We need the right-hand upright of a glue robot's bridge, 300 a year. Datum: inner face, front edge, foot; x outward, y rearward, z up.

The inner face meets two neighbours. The base has M6 T-slot nuts at y 23 and 92, z 22 and 104, and 4 mm dowel holes at y 10 and 105, z 63. The beam, z 374 to 474, has M5 threads at (y, z) 30, 379; 104, 379; 36, 467; 104, 467, and dowel holes at 28.5, 447 and 84, 379. All must be tightened from outside.

A key must pass right through at y 18, z 412. A front cover needs M3 at x 28, z 408.5 and 439.5. A pendant hook outside needs M4 at 45, 374.5; 71, 374.5; 53, 466. The top gets a flat cap.

The base ends at y 115. The beam pushes the pair of columns sideways with 125 N.

The screws must be driven from outside but should pull on the inner face, so the column is hollow. Holes of 10 and 12 mm in the outer wall let heads and key through, and the heads bear on the inner wall.

That suits an extrusion in 6063, 34 x 115 mm and 474 mm long, level with the beam's top. The side walls are 4 mm, to hold the M4 threads and the pressed dowels; front, rear and middle walls are 3 mm. Two screw ports on the middle wall take the cap.

Half of 125 N over the free 270 mm, with both ends held, moves the beam 62.5 x 270³ / (12 x 69,000 x 221,000) = 0.007 mm.

The dowel holes and those from the outer face are made on the mill, as they decide where the beam stands; the others follow in a jig. Shallow grooves run down both broad faces.

CAD program (FreeCAD, mm):

```python
"""Right column."""

import FreeCAD as App
import Part
from FreeCAD import Vector

COARSE = {3: 0.5, 4: 0.7, 5: 0.8, 6: 1.0, 8: 1.25, 10: 1.5, 12: 1.75}
CLEAR = {3: 3.4, 4: 4.5, 5: 5.5, 6: 6.6, 8: 8.5}
DOWEL_D = 4
DOWEL_TIGHT = -0.02
FOOT_H = 18
BASE_W = 464
BASE_D = 525
WALL = 3  # of the extrusions
SLOT_Z = (22, 104)
ANGLE_Z = 63
COLUMN_W, COLUMN_D, COLUMN_H = 34, 115, 474
COLUMN_Y = BASE_D - COLUMN_D
COLUMN_WALL = 4
COLUMN_BOLT_Y, COLUMN_PORT_X = (23, 92), (11, 24)
COLUMN_DOWEL_Y = (10, 105)
BEAM_H = 100
BEAM_Z = FOOT_H + COLUMN_H - BEAM_H / 2
BEAM_FRONT = 24  # rail seat to the beam's face
BEAM_PORTS = [(45, -6), (45, -80), (-43, -12), (-43, -80)]
BEAM_DOWELS = [(-23, -4.5), (45, -60)]
FACE_SCREW_X = 260
FACE_SCREW_PITCH = 31
X_AXIS_MIDDLE = -12
FLOOR = -3
JACK_Z = 9
PENDANT_Y = 463
HANGER_H = 25
HANGER_Z = 380
HANGER_SCREWS = [(-8, HANGER_H / 2), (18, HANGER_H / 2), (0, 104)]
EAST = Vector(1, 0, 0)
WEST = Vector(-1, 0, 0)
NORTH = Vector(0, 1, 0)
DOWN = Vector(0, 0, -1)
BOTH = (-1, 1)


def drill(spots, way, d, depth):
    """Cylinders to cut plain holes with."""
    return [Part.makeCylinder(d / 2, depth, Vector(*spot), way) for spot in spots]


def clearance(spots, way, size, depth):
    """Through holes for screws of a size."""
    return drill(spots, way, CLEAR[size], depth)


def tapped(spots, way, size, depth):
    """Tapped holes; size is a metric coarse thread."""
    return drill(spots, way, size, depth)


def dowelled(spots, way, fit, depth):
    """Reamed holes for dowel pins."""
    return drill(spots, way, DOWEL_D + fit, depth)


def patch(u0, u1, v0, v1, r=0):
    """A rectangle of the section, as long as the column."""
    bar = Part.makeBox(u1 - u0, v1 - v0, COLUMN_H, Vector(u0, v0, 0))
    if r:
        bar = bar.makeFillet(r, [e for e in bar.Edges if abs(e.Length - COLUMN_H) < 1e-6])
    return bar


def window(at, size):
    return patch(at[0] - size[0] / 2, at[0] + size[0] / 2, at[1] - size[1] / 2, at[1] + size[1] / 2)


def discs(spots, d):
    return [Part.makeCylinder(d / 2, COLUMN_H, Vector(x, y, 0)) for x, y in spots]


def screw_ports(body, spots, size, boss):
    """Bosses of an extrusion, with holes at the tap's core size."""
    body = body.multiFuse(discs(spots, boss)).removeSplitter()
    return body.cut(discs(spots, size - COARSE[size]))


def column_extrusion():
    """x runs from the inner face to the right."""
    body = patch(0, COLUMN_W, 0, COLUMN_D, 1.5)
    for y0, y1 in ((WALL, (COLUMN_D - WALL) / 2), ((COLUMN_D + WALL) / 2, COLUMN_D - WALL)):
        body = body.cut(patch(COLUMN_WALL, COLUMN_W - COLUMN_WALL, y0, y1, 1))
    body = screw_ports(body, [(x, COLUMN_D / 2) for x in COLUMN_PORT_X], 4, 8)
    grooves = [window((0, y), (3, 3)) for y in (17, COLUMN_D - 17)]
    grooves += [window((COLUMN_W, y), (1, 1.5)) for y in (COLUMN_D / 2 - 12, COLUMN_D / 2 + 20)]
    return body.cut(grooves)


JACK_AT = (BEAM_FRONT - FLOOR - JACK_Z, BEAM_Z + X_AXIS_MIDDLE - FOOT_H)  # the key for the X belt's jack screw goes through the right column


def column_holes():
    inward, outside = WEST, COLUMN_W
    base = [(y, z) for y in COLUMN_BOLT_Y for z in SLOT_Z]
    beam = [(BEAM_FRONT - v, BEAM_Z - FOOT_H - u) for u, v in BEAM_PORTS]
    dowels = [(y, ANGLE_Z) for y in COLUMN_DOWEL_Y] + [(BEAM_FRONT - v, BEAM_Z - FOOT_H - u) for u, v in BEAM_DOWELS]
    return dict(
        base_access=drill([(outside, y, z) for y, z in base], inward, 12, COLUMN_WALL),
        beam_access=drill([(outside, y, z) for y, z in beam], inward, 10, COLUMN_WALL),
        base=clearance([(COLUMN_WALL, y, z) for y, z in base], inward, 6, COLUMN_WALL),
        beam=clearance([(COLUMN_WALL, y, z) for y, z in beam], inward, 5, COLUMN_WALL),
        dowels=dowelled([(0, y, z) for y, z in dowels], EAST, DOWEL_TIGHT, COLUMN_WALL),
        cover=tapped([(FACE_SCREW_X - BASE_W / 2, 0, BEAM_Z - FOOT_H + s * FACE_SCREW_PITCH / 2) for s in BOTH], NORTH, 3, WALL + 1),
        cap=tapped([(x, COLUMN_D / 2, COLUMN_H) for x in COLUMN_PORT_X], DOWN, 4, 10),
        hanger=tapped([(outside, PENDANT_Y - COLUMN_Y + u, HANGER_Z + v - FOOT_H) for u, v in HANGER_SCREWS], inward, 4, COLUMN_WALL),
        jack_access=drill([(outside, *JACK_AT)], inward, 10, COLUMN_WALL),
        jack=drill([(COLUMN_WALL, *JACK_AT)], inward, 8, COLUMN_WALL))


part = column_extrusion()
for tools in column_holes().values():
    part = part.cut(tools)

result = part.removeSplitter()
Part.show(result)
```
